Each of 6,000 motors a year needs a plate on its side that shows the electrical data for the life of the machine, in dusty plants that are hosed down. It lies on the tips of four cooling fins of the aluminium frame, which run lengthwise 9 and 22 mm above and below the motor's axis and are 2 mm wide at the tip, and on two bosses level with them, with M3 threads on the axis line at 35 and 105 mm from the frame's front end. Lugs that stand 2 mm higher than the fins leave the space from 19 to 116 mm free, the screw heads are 5.6 mm across, and cooling air must still pass along the fins underneath.

The plate only has to stay readable and lie flat, so it is stamped from 0.6 mm sheet. Aluminium 5052 stands up to hose water and forms no corrosion couple with the aluminium frame.

It measures 78 x 49 mm. The height covers all four fins and overhangs the outer ones by just 1.5 mm, so no edge is left free to bend. Between fins the widest unsupported strip is 16 mm, which 0.6 mm sheet spans easily. The two 11 mm channels below stay open for the air; the lugs close the 16 mm one at both ends, so little air passes there even without the plate. In length it runs from 31 to 109 mm, clear of the lugs at both ends.

Two 3.4 mm holes, 70 mm apart, match the M3 threads and leave 2.3 mm of metal to the plate's ends. Between the screw heads 64 mm of the length is free for text. The corners have a 3 mm radius, so they don't catch hands or cleaning cloths.

The model, in CadQuery:

```python
"""Rating plate, drawn about its centre, which lies 70 mm from the frame's front end; its back, on the fins, is at z = 0."""

import cadquery as cq

CLEAR = {3: 3.4, 4: 4.5, 5: 5.5, 6: 6.6, 8: 8.4, 10: 11}
PLATE = (78, 49, 0.6)
PLATE_SCREWS = (-35, 35)


def tag(size, corner, holes=(), d=0):
    plate = (
        cq.Workplane("XY")
        .box(*size, centered=(True, True, False))
        .edges("|Z")
        .fillet(corner)
    )
    if holes:
        plate = (
            plate.faces(">Z")
            .workplane(origin=(0, 0, size[2]))
            .pushPoints([(x, 0) for x in holes])
            .hole(d)
        )
    return plate


RATING_TAG = (PLATE, 3, PLATE_SCREWS, CLEAR[3])

result = tag(*RATING_TAG)
```
